This is the load-carrying middle of a block that rolls along a 33 mm wide, 9.3 mm high rail. Datum: rail centreline, bed, and mid-length.

- Table on top at 17 mm, 60 mm wide; M4 screws at 0 and ±26.5 mm across, ±13 mm along. The outer four also take M3 screws from below.
- Loaded balls, 2.381 mm, at ±16.6 mm, heights 9.5 and 6.1 mm, pressing outward at 45°, up and down respectively.
- Unloaded balls return at ±21.24 mm, heights 10.74 and 4.86 mm.
- End caps on flat faces at ±17.5 mm: M1.6 screws reaching in 3.4 mm at (±22, 7.8) and (±8, 12.6); 1.88 mm pins, 1.5 mm long, at (±22, 14.3).
- A ball retainer fills the space over the rail up to 10.9 mm.
- Bottom seals seat against faces at ±18 mm and at height 4 mm.
- 9.6 kN down, lift or side, 120 N m roll.
- 20,000 a year.

The raceways must be hard while the small threads stay tough, so I use 20MnCr5, case hardened only round the raceways. The body is milled from sawn flat bar. Raceways are drilled in the solid, then opened by the channel, which is cut last; grinding finishes them.

Raceway radius is 1.24 mm, 0.52 of the ball. Each end has a run-in, 0.015 mm deep over 3 mm, so that balls take up load gradually. Return bores are 2.7 mm, 0.32 mm over the ball, and leave 0.9 mm of steel to the M1.6 threads between them.

Roof and flanges are 6 mm thick, with the channel's ceiling at 11 mm, 0.1 mm over the retainer. Two strips 0.5 mm deep leave three pads to grind on top. Spot faces of 6 mm under the flanges seat the M3 heads, and 2 mm holes take the caps' pins.

CAD program (FreeCAD, mm):

```python
"""Block body."""

from math import cos, radians, sin

import FreeCAD as App
import Part
from FreeCAD import Vector

RIDGE_Z = 7.8
EDGE = 0.3
BALL_D, RACE_R, CONTACT = 2.381, 1.24, 45  # 3/32 inch balls
BALL_X, ROW_RISE = 16.6, 1.7
CROWN, CROWN_L = 0.015, 3  # ground run-in at both ends of the body's raceways
TURN_R, TURN_TILT, RETURN_D = 2.4, 15, 2.7
BODY_W, BODY_L, TOP, UNDER = 60, 35, 17, 2.5
FLANGE_Z, FLANGE_FILLET, FLANGE_EDGE, FLANGE_CORNER = 11, 2, 0.4, 0.5
LEG_TOP_X, LEG_X, CORNER = 25.8, 24.8, 1
STRIP_X, STRIP_W, STRIP_DEPTH = 12.3, 11.8, 0.5
TABLE_ACROSS, TABLE_ALONG, TABLE_THREAD, TABLE_SINK = 53, 26, 4, 4.7
SPOT_D = 6  # spot faces under the flanges, for ISO 4762 M3 from below
CHANNEL_X, CHANNEL_Z, ROOT_R = 16.6, 11, 0.5
REBATE_X, REBATE_Z = 18, 4  # room for the bottom seals
SCREW_X = 22
SCREW_D = 1.6
SCREW_TAPPED = 4.8
SCREW_CORE = 1.25
SCREW_DRILLED = 6
CAP_SCREW_X = 8
CAP_SCREW_Z = 12.6
PIN_Z = 14.3
PIN_D = 2
PIN_DRILLED = 2
SIDES = (1, -1)
MOUTH = RETURN_D / 2 - RACE_R
TABLE_HOLES = [(x, y) for x in (-TABLE_ACROSS / 2, 0, TABLE_ACROSS / 2) for y in (-TABLE_ALONG / 2, TABLE_ALONG / 2)]
FLANGE_HOLES = [(x, y) for x, y in TABLE_HOLES if x]
SCREWS = [(side * SCREW_X, RIDGE_Z) for side in SIDES]
CAP_SCREWS = [(side * CAP_SCREW_X, CAP_SCREW_Z) for side in SIDES]
TAPPED = SCREWS + CAP_SCREWS
PINS = [(side * SCREW_X, PIN_Z) for side in SIDES]
RETURN_X = BALL_X + 2 * TURN_R * cos(radians(TURN_TILT))
RETURN_RISE = ROW_RISE + 2 * TURN_R * sin(radians(TURN_TILT))
RETURNS = [(side * RETURN_X, RIDGE_Z + row * RETURN_RISE) for row in SIDES for side in SIDES]


def symmetric(*half):
    return [*half, *[(-x, z) for x, z in reversed(half)]]


def race_centres(toward):
    """Centres of the rail's (1) or the body's (-1) raceways, set off so that the balls touch at the contact angle."""
    shift = toward * (RACE_R - BALL_D / 2)
    x, rise = BALL_X + shift * cos(radians(CONTACT)), ROW_RISE + shift * sin(radians(CONTACT))
    return symmetric((x, RIDGE_Z - rise), (x, RIDGE_Z + rise))


def into_end(cutter, x, z, side):
    """Point an upright cutter into one end of the body, with its seam towards the middle of the channel."""
    turn = App.Rotation(Vector(1, 0, 0), side * 90) * App.Rotation(Vector(0, 0, 1), 180 if x > 0 else 0)
    cutter.Placement = App.Placement(Vector(x, side * BODY_L / 2, z), turn)
    return cutter


def corners(shape, x, z):
    """Lengthwise edges at x and z on both sides."""
    found = []
    for edge in shape.Edges:
        c = edge.CenterOfMass
        if Vector(abs(c.x), c.y, c.z).distanceToPoint(Vector(x, 0, z)) < 0.01:
            found.append(edge)
    return found


def body_blank():
    outline = symmetric((CHANNEL_X, CHANNEL_Z), (CHANNEL_X, REBATE_Z), (REBATE_X, REBATE_Z), (REBATE_X, UNDER),
                        (LEG_X - CORNER, UNDER), (LEG_X, UNDER + CORNER), (LEG_TOP_X, FLANGE_Z),
                        (BODY_W / 2 - FLANGE_EDGE, FLANGE_Z), (BODY_W / 2, FLANGE_Z + FLANGE_EDGE),
                        (BODY_W / 2, TOP - FLANGE_EDGE), (BODY_W / 2 - FLANGE_EDGE, TOP))
    points = [Vector(x, -BODY_L / 2, z) for x, z in outline]
    blank = Part.Face(Part.makePolygon(points + points[:1])).extrude(Vector(0, BODY_L, 0))
    blank = blank.makeFillet(FLANGE_FILLET, corners(blank, LEG_TOP_X, FLANGE_Z))
    blank = blank.makeFillet(ROOT_R, corners(blank, CHANNEL_X, CHANNEL_Z) + corners(blank, REBATE_X, REBATE_Z))
    for side in SIDES:
        strip = Part.makeBox(STRIP_W, BODY_L, STRIP_W,
                             Vector(side * STRIP_X - STRIP_W / 2, -BODY_L / 2, TOP - STRIP_DEPTH))
        strip = strip.makeFillet(ROOT_R, [e for e in strip.Edges if abs(e.Length - BODY_L) < 0.01])
        blank = blank.cut(strip)
    for x, z in race_centres(-1):
        blank = blank.cut(into_end(Part.makeCylinder(RACE_R, BODY_L), x, z, 1))
    return blank


body = body_blank()
for x, z in RETURNS:
    body = body.cut(into_end(Part.makeCylinder(RETURN_D / 2, BODY_L), x, z, 1))
body = body.removeSplitter()
body = body.makeChamfer(EDGE, [e for e in body.Edges
                               if abs(e.CenterOfMass.z - TOP) < 0.01
                               and abs(abs(e.CenterOfMass.y) - BODY_L / 2) < 0.01])

plan = [Vector(x, y, 0) for x, y in symmetric((BODY_W / 2 - FLANGE_CORNER, -BODY_L / 2),
                                              (BODY_W / 2, -BODY_L / 2 + FLANGE_CORNER),
                                              (BODY_W / 2, BODY_L / 2 - FLANGE_CORNER),
                                              (BODY_W / 2 - FLANGE_CORNER, BODY_L / 2))]
body = body.common(Part.Face(Part.makePolygon(plan + plan[:1])).extrude(Vector(0, 0, TOP)))

for x, y in TABLE_HOLES:
    body = body.cut(Part.makeCylinder(TABLE_THREAD / 2, TOP, Vector(x, y, 0)))
    # 90 degree countersink
    body = body.cut(Part.makeCone(0, TABLE_SINK / 2, TABLE_SINK / 2, Vector(x, y, TOP - TABLE_SINK / 2)))
for x, y in FLANGE_HOLES:
    spot = Part.makeCylinder(SPOT_D / 2, FLANGE_Z)
    spot.Placement = App.Placement(Vector(x, y, 0), App.Rotation(Vector(0, 0, 1), 0 if x > 0 else 180))
    body = body.cut(spot)

for side in SIDES:
    # Each raceway opens through its run-in, on which the balls take up their load, and a chamfer to the turn
    for x, z in race_centres(-1):
        for flare, length in ((CROWN, CROWN_L), (MOUTH, MOUTH)):
            body = body.cut(into_end(Part.makeCone(RACE_R + flare, RACE_R - flare, 2 * length), x, z, side))
    for places, d, depth in ((TAPPED, SCREW_D, SCREW_TAPPED), (TAPPED, SCREW_CORE, SCREW_DRILLED), (PINS, PIN_D, PIN_DRILLED)):
        for x, z in places:
            body = body.cut(into_end(Part.makeCylinder(d / 2, depth), x, z, side))

result = body.removeSplitter()
Part.show(result)
```
